Please design the bar that holds two syringes down in a bench infusion pump. One bar presses on both barrels, which are 7 to 42 mm in diameter and of glass or plastic.

Datum: the centre of the post's shoulder, on which the bar sits; z is up, y runs across the barrels.

- **Post:** 7.9 mm, with an M5 stud 9 mm long whose first 1.5 mm has no thread. A hand knob with a 12.5 mm neck and a thread 8 mm deep screws onto it.
- **Holder:** top face at z −2 with the post down. Two 90° grooves at y ±32 have their bottoms at z −18.
- **Motion:** a spring pulls the post down with 11 to 20 N. The user lifts it by up to 35 mm and swings the bar aside, also over a 42 mm barrel.

With a single syringe, the whole spring force falls on one side. Leaks, detergent and 70% ethanol reach the bar. Yearly need: 400.

A 7 mm barrel lies with its top 7.6 mm below the holder's top face, where a straight bar can't reach it. So each end of the bar is bent into a 90° V that dips into the groove.

With the wings down, 35 mm of lift is enough for barrels up to 30 mm. For larger ones the user takes off the knob and turns the bar over, and each V straddles its barrel. A 42 mm barrel then touches the outer flank 23.5 mm from the corner, so I make that flank 24.7 mm long.

The bar is C45, 15 mm wide and 2.5 mm thick, laser cut, bent, hardened and coated in black zinc. The inside bend radius is 4 mm, because this steel cracks in tight bends. The thickness covers the stud's unthreaded part and leaves 6.5 mm in the knob.

One syringe bends the bar at its 5.5 mm hole with 20 × 32 / (9.5 × 2.5² / 6) = 65 MPa, which is little. The wings have round tips and an 8 mm slot.

The part in CadQuery (millimetres):

```python
"""Barrel clamp. Origin: under the middle; both wings lie in the grooves, and it is turned over for barrels over 30 mm."""

from math import cos, pi, sin, tan
import cadquery as cq

M5_CLEAR = 5.5
VEE_Y = 32
VEE_DEPTH = 16
CLAMP_W, CLAMP_T, CLAMP_R, CLAMP_LIFT, CLAMP_TIP, CLAMP_SLOT, CLAMP_SLOT_ENDS = 15, 2.5, 4, 2, 17.5, 8, (9, 16.5)
CLAMP_LINE = [(VEE_Y - VEE_DEPTH - CLAMP_LIFT, 0), (VEE_Y, -VEE_DEPTH - CLAMP_LIFT), (VEE_Y + CLAMP_TIP, CLAMP_TIP - VEE_DEPTH - CLAMP_LIFT)]

vee, tip = (cq.Vector(0, *corner) for corner in CLAMP_LINE[1:])
wing = (tip - vee).Length

top = [(y + dy * CLAMP_T, z + dz * CLAMP_T) for (y, z), (dy, dz) in zip(CLAMP_LINE, ((tan(pi / 8), 1), (0, 2 ** 0.5), (-sin(pi / 4), cos(pi / 4))))]
clamp = (
    cq.Workplane("YZ")
    .polyline([(0, 0), *CLAMP_LINE, *top[::-1], (0, CLAMP_T)])
    .close()
    .extrude(CLAMP_W / 2, both=True)
)
for corner, radius in ((CLAMP_LINE[0], CLAMP_R), (top[0], CLAMP_R + CLAMP_T), (CLAMP_LINE[1], CLAMP_R + CLAMP_T), (top[1], CLAMP_R)):
    clamp = clamp.edges(cq.selectors.NearestToPointSelector((0, *corner))).fillet(radius)

# outer flank: round tip and slot
outer = cq.Plane(origin=vee, xDir=(1, 0, 0), normal=(0, -1, 1))
round_tip = (
    cq.Workplane(outer)
    .moveTo(-CLAMP_W / 2, wing - CLAMP_W / 2)
    .threePointArc((0, wing), (CLAMP_W / 2, wing - CLAMP_W / 2))
    .lineTo(CLAMP_W / 2, wing + CLAMP_W / 2)
    .lineTo(-CLAMP_W / 2, wing + CLAMP_W / 2)
    .close()
    .extrude(CLAMP_T + CLAMP_R)
)
outer_slot = cq.Workplane(outer).slot2D(2 * CLAMP_SLOT_ENDS[1], CLAMP_SLOT, 90).extrude(CLAMP_T + CLAMP_R)

# inner flank
inner = cq.Plane(origin=vee, xDir=(1, 0, 0), normal=(0, 1, 1))
inner_slot = cq.Workplane(inner).slot2D(2 * CLAMP_SLOT_ENDS[0], CLAMP_SLOT, 90).extrude(CLAMP_T + CLAMP_R)

clamp = (
    clamp.cut(round_tip)
    .cut(outer_slot)
    .cut(inner_slot)
    .mirror("XZ", union=True)
    .faces(">Z")
    .workplane(origin=(0, 0, 0))
    .hole(M5_CLEAR)
)

result = clamp
```
